Carries the running gear on the right side of a tracked pool robot.

Datum: the front axle's axis on the frame's outer face; y rearward, z up, depths inward.

- Front axle: 10 mm knurled shank, 18.5 deep. It carries 150 N, 23.5 outside the face.
- Bushes for the brush at (-29, -39.5) and the rear roller at (316.5, -39.5): 16 mm, 14 long, with a key 2.4 wide; flanges on the outer face. The rotating brushes end 27.5 deep.
- Hull bosses, tapering to 8.4 mm at their ends, end 12.5 deep at (56, -49), (138, 19), (212, -49) and (254, -11), for 4.2 mm screws from outside.
- The side cover is screwed on 12.5 outside the face, 105 and 235 from the front axle toward the rear one.
- Shield the front wheel's ring gear, pitch radius 66; the wheel starts 2.25 outside.
- From y = -12 to 278 the hull's side limits the depth to 24.
- Pool water to 35 °C; 30,000 a year.

The axle's load decides the material. With 150 N acting 23.5 mm outside an 18.5 mm seat, the hole's edge sees about 9 MPa, which PP-GF30 bears in water. It is moulded, drawn along the axles, so every seat and boss forms without a slide.

A 2.5 mm plate follows the line round both axles, 68 mm in radius at the front, where it covers the ring gear's teeth but for their roots. A rim and ribs stiffen it. The axle's boss is 17 mm across.

The two bush seats are tubes that reach 27 mm inward, just clear of the brushes' ends, with 2.7 mm walls and a keyway each. A housing round the front tube stands some 3 mm clear of it, and stiffens the plate at its root.

Screw heads sink into wells, because the hull's bosses end 12.5 mm behind the outer face. Behind each well a shallow socket centres the frame on the hull's boss. Two posts outside carry the cover.

The model, in build123d:

```python
"""Right frame, drawn in the robot's place: x outward from its middle, y rearward, z up from the floor.
The brief's datum lies at (158.5, -156, 77), and its depths run toward -x."""

from math import asin, atan2, cos, degrees, hypot, radians, sin, tan
from build123d import *

WALL = 2.5
RIB = 1.6
DRAFT = 0.6  # ribs, bosses and bores
WALL_DRAFT = 1
BOSS, PILOT, CLEAR = 8.4, 3.3, 4.6  # for 4.2 mm thread-forming screws
FRONT_R, REAR_R = 77, 37.5  # over the track's ribs
FRONT = (-156, FRONT_R)
REAR = (160.5, REAR_R)
MODULE = 2
RING_TEETH = 66
PINION_TEETH = 17
MESH = MODULE * (RING_TEETH - PINION_TEETH) / 2
BRUSH_R = REAR_R
BRUSH_ANGLE = 180 + degrees(asin((FRONT_R - BRUSH_R) / MESH))
BRUSH = (FRONT[0] + MESH * cos(radians(BRUSH_ANGLE)), BRUSH_R)
DRIVE = (FRONT[0] + MESH, FRONT_R)
SPAN = hypot(REAR[0] - FRONT[0], REAR[1] - FRONT[1])
APEX = degrees(atan2(FRONT[1] - REAR[1], FRONT[0] - REAR[0]))  # from the rear axle to the front one
FRAME_R, FRAME_OUT, CARRIER_IN = FRONT_R - 9, 158.5, 131.5
BUSH_D = 16
DRIVE_BUSH_D = 26
AXLE_SHANK = 10
AXLE_FOOT = 140
FRAME_SCREWS, FRAME_SEAT = [(-100, 28), (-18, 96), (56, 28), (98, 66)], 146
COVER_POSTS, COVER_SEAT = [105, 235], 171  # from the front axle toward the rear one
DECK = 157
HULL_HALF = 134


def oblong(x0, x1, y0, y1, r=0):
    return [(x0, y0, r), (x1, y0, r), (x1, y1, r), (x0, y1, r)]


def contour(points, inset=0):
    """A polygon of (x, y, corner radius), moved inward by inset."""
    corners = [Vector(p[0], p[1]) for p in points]
    turn = 1 if sum(a.cross(b).Z for a, b in zip(corners, corners[1:] + corners[:1])) > 0 else -1
    pieces = []
    for k, (corner, point) in enumerate(zip(corners, points)):
        a, b = (corner - corners[k - 1]).normalized(), (corners[(k + 1) % len(corners)] - corner).normalized()
        bend = atan2(a.cross(b).Z, a.dot(b))
        corner += Vector(0, 0, turn).cross(a + b) * (inset / (1 + a.dot(b)))
        if len(point) > 2 and point[2]:
            r = max(point[2] - inset * turn * (1 if bend > 0 else -1), 0.3)
            reach = r * tan(abs(bend) / 2)
            pieces.append([corner - a * reach, corner + (b - a).normalized() * (r / cos(bend / 2) - r), corner + b * reach])
        else:
            pieces.append([corner])
    edges = []
    for k, (piece, following) in enumerate(zip(pieces, pieces[1:] + pieces[:1])):
        assert (following[0] - piece[-1]).dot(corners[(k + 1) % len(corners)] - corners[k]) > 0, f"no room for the radius at {points[k]}"
        if len(piece) == 3:
            edges.append(Edge.make_three_point_arc(*piece))
        edges.append(Edge.make_line(piece[-1], following[0]))
    return Wire(edges)


def prism(points, z0, z1, draft=0, inset=0, at=Plane.XY):
    """An outline raised from z0 to z1, narrowing by the draft angle on the way."""
    foot = at * Pos(0, 0, z0) * contour(points, inset)
    if not draft:
        return Solid.extrude(Face(foot), at.z_dir * (z1 - z0))
    return Solid.make_loft([foot, at * Pos(0, 0, z1) * contour(points, inset + abs(z1 - z0) * tan(radians(draft)))], ruled=True)


def post(centre, d, z0, z1, draft=DRAFT, at=Plane.XY):
    """A round boss or core pin, d across at z0, narrowing toward z1."""
    base = Plane(at.from_local_coords((*centre, z0)), at.x_dir, at.z_dir * (1 if z1 > z0 else -1))
    if not draft:
        return Solid.make_cylinder(d / 2, abs(z1 - z0), base)
    return Solid.make_cone(d / 2, d / 2 - abs(z1 - z0) * tan(radians(draft)), abs(z1 - z0), base)


def bore(centre, d, z0, z1, at=Plane.XY):
    return post(centre, d, z0, z1, 0, at)


def pilot(centre, d, z0, z1, at=Plane.XY):
    """The cored hole for a thread-forming screw that enters at z0."""
    return post(centre, d + 0.08, z0, z1, 0.55, at)


def rib(a, b, z0, z1, thick=RIB, at=Plane.XY):
    """A drafted rib from a to b, rooted at z0."""
    side = Vector(b[1] - a[1], a[0] - b[0]).normalized() * (thick / 2)
    return prism([(p[0] + k * side.X, p[1] + k * side.Y) for p, k in ((a, 1), (b, 1), (b, -1), (a, -1))], z0, z1, DRAFT, at=at)


def polar(r, angle):
    return r * cos(radians(angle)), r * sin(radians(angle))


def cut(*solids):
    add(list(solids), mode=Mode.SUBTRACT)


def hull_side(z):
    """x of the hull's outer side at that height."""
    return HULL_HALF - (DECK + 1 - z) * tan(radians(WALL_DRAFT))


def loop(front_r):
    """The outline round both axles, front_r from the front one."""
    rear_r, lean = front_r - FRONT_R + REAR_R, 90 + degrees(asin((FRONT_R - REAR_R) / SPAN))
    a, b = Vector(*polar(front_r, lean)), Vector(*polar(rear_r, lean)) - Vector(SPAN, 0)
    c, d = Vector(b.X, -b.Y), Vector(a.X, -a.Y)
    return Wire([Edge.make_three_point_arc(d, (front_r, 0), a), Edge.make_line(a, b), Edge.make_three_point_arc(b, (-SPAN - rear_r, 0), c), Edge.make_line(c, d)])


def band(stations):
    """A solid through (z, front radius) stations of that outline."""
    return Solid.make_loft([Pos(0, 0, z) * loop(r) for z, r in stations], ruled=True)


def bush_key(centre, start, way, play=0, at=Plane.XY, d=BUSH_D):
    x, y = centre
    return prism(oblong(x + d / 2 - 1, x + d / 2 + 0.9 + play, y - 1.2 - play, y + 1.2 + play), start, start + way * (6 + 3 * play), DRAFT, at=at)


def bush_seat(centre, mouth, end, at=Plane.XY, d=BUSH_D):
    return post(centre, d - 0.06, mouth, end, at=at).fuse(bush_key(centre, mouth, 1 if end > mouth else -1, 0.1, at, d))


def right_side(axle=FRONT, angle=APEX, side=1):
    """Where a piece drawn about z sits on an axle."""
    return Plane((0, *axle), (0, *polar(1, angle)), (side, 0, 0))


def cover_post(distance):
    return FRONT[0] - polar(distance, APEX)[0], FRONT[1] - polar(distance, APEX)[1]


def frame_seats(driven):
    """Place, diameter and inner end of each bush's seat."""
    return [(BRUSH, BUSH_D, CARRIER_IN), (REAR, BUSH_D, CARRIER_IN)] + [(DRIVE, DRIVE_BUSH_D, hull_side(DRIVE[1] + DRIVE_BUSH_D / 2 + 3))] * driven


def side_frame(driven):
    """Carries both axles and the brush on one side, and closes the ring gear."""
    at, inner, r = Plane.YZ, FRAME_OUT - WALL, FRAME_R
    y, z = BRUSH
    with BuildPart(mode=Mode.PRIVATE) as frame:
        add(right_side() * band([(FRAME_OUT, r), (inner - 6, r - 0.15)]))
        cut(right_side() * band([(inner, r - WALL), (inner - 7, r - WALL + 0.15)]))
        # Brush carrier: a hollow housing that rises beside the axle's boss, with two ribs and a small hollow box on its nose
        housing = [(y - 16, z - 16, 14), (y + 16, z - 16, 14), (y + 16, z + 41, 2), (y + 2, z + 41, 2), (y - 16, z + 17, 8)]
        add(prism(housing, inner + 1, CARRIER_IN + 1.5, DRAFT, at=at))
        cut(prism(housing, inner, CARRIER_IN, -DRAFT, 2.4, at))
        add([rib((y - 15, z + dz), (y - 21, z + dz), inner + 1, CARRIER_IN + 3, 2.4, at) for dz in (-2, 14)])
        add(prism(oblong(y - 21.5, y - 15, z - 2, z + 14), inner + 1, inner - 8, DRAFT, at=at).cut(prism(oblong(y - 19.2, y - 16.1, z + 1, z + 11), inner, inner - 9, -DRAFT, at=at)))
        seats = frame_seats(driven)
        add([rib(a, b, inner + 1, inner - 5, at=at) for a, b in zip([FRONT, *FRAME_SCREWS[:3], FRAME_SCREWS[0]], [*FRAME_SCREWS, FRAME_SCREWS[2]])])
        add([post(centre, d + 5.4, inner + 1, end, at=at) for centre, d, end in seats] + [post(FRONT, AXLE_SHANK + 7, inner + 1, AXLE_FOOT, at=at)])
        add([post(centre, 13.6, inner + 1, FRAME_SEAT - 2, at=at) for centre in FRAME_SCREWS])
        add([post(cover_post(d), BOSS + 0.3, inner + 1, COVER_SEAT, at=at) for d in COVER_POSTS])
        cut(*(bush_seat(centre, FRAME_OUT, end, at, d) for centre, d, end in seats), post(FRONT, AXLE_SHANK - 0.04, FRAME_OUT, AXLE_FOOT, 0, at))
        cut(*(pilot(cover_post(d), PILOT, COVER_SEAT, inner, at) for d in COVER_POSTS))
        for centre in FRAME_SCREWS:  # a well for the screw's head, and a socket for the hull's boss
            cut(post(centre, 9.4, FRAME_OUT, FRAME_SEAT + WALL, at=at), bore(centre, CLEAR, FRAME_SEAT, inner, at), post(centre, BOSS + 0.6, FRAME_SEAT - 2, FRAME_SEAT, 5, at))
    return frame.part


with BuildPart() as frame:
    add(side_frame(False))

result = frame.part
```
